- This wall closes one side of a box that keeps dust away from a laser mirror. Dry air fills the box at slight pressure.
- It belongs to a lift-off cover, 690 mm long and 280 mm wide, of 2 mm sheet. The cover already has a top and the opposite wall.
- Datum: the beam's axis and the box's near end. The cover's top surface is 170 mm above the axis; the table below is 170 mm under it.
- The beam crosses this wall squarely, 200 mm from the near end. Outside, a seal with a 64 mm bore fills a 2 mm gap.
- A foam strip, 3 mm thick when free, lies on the table and seals best at 2 mm.
- 80 are made each year.

A cover with three walls could be one folded channel, but its 338 mm legs are deeper than its 280 mm width, and the first leg would strike the tool on our brake. This wall is therefore a separate flat sheet, welded to the cover.

It is laser-cut from 2 mm DC01, the same thickness as the cover, so both heat alike at the weld. The length is 690 mm. The height is 336 mm: the upper edge fits under the cover's 2 mm top, and the lower edge stops 2 mm above the table. There it squeezes the foam from 3 to 2 mm, and the cover still lifts straight off.

The beam's port is 66 mm across, centred on the axis 200 mm from the near end. It is 1 mm larger all round than the seal's 64 mm bore, so its edge stays out of the beam's way. The wall is painted with the cover.

The model, in FreeCAD:

```python
"""Mirror box side. The cover's inner wall, with the beam's port; welded in, as the brake can't fold so deep a channel.

Drawn with the box standing on its near end: z runs along the box, y points to its top, and the origin is at the height of the beam's axis, in the middle of the box's width.
"""

import FreeCAD as App
import Part
from FreeCAD import Vector

HEAD_Y = 4650
HOOD_Y = 4450
TABLE = (520, 690, 15)
BELLOWS = (280, 340)
MIRROR_IN, BOX_COVER_T, COVER_GAP = HEAD_Y - HOOD_Y, 2, 2
BEAM_TUBE_D = 70
REAR = Vector(1, 0, 0)

w, h = BELLOWS[0] / 2, BELLOWS[1] / 2
side = Part.makeBox(BOX_COVER_T, 2 * h - BOX_COVER_T - COVER_GAP, TABLE[1],
                    Vector(w - BOX_COVER_T, COVER_GAP - h, 0))
port = Part.makeCylinder((BEAM_TUBE_D - 4) / 2, BOX_COVER_T,
                         Vector(w - BOX_COVER_T, 0, MIRROR_IN), REAR)

result = side.cut(port)
Part.show(result)
```
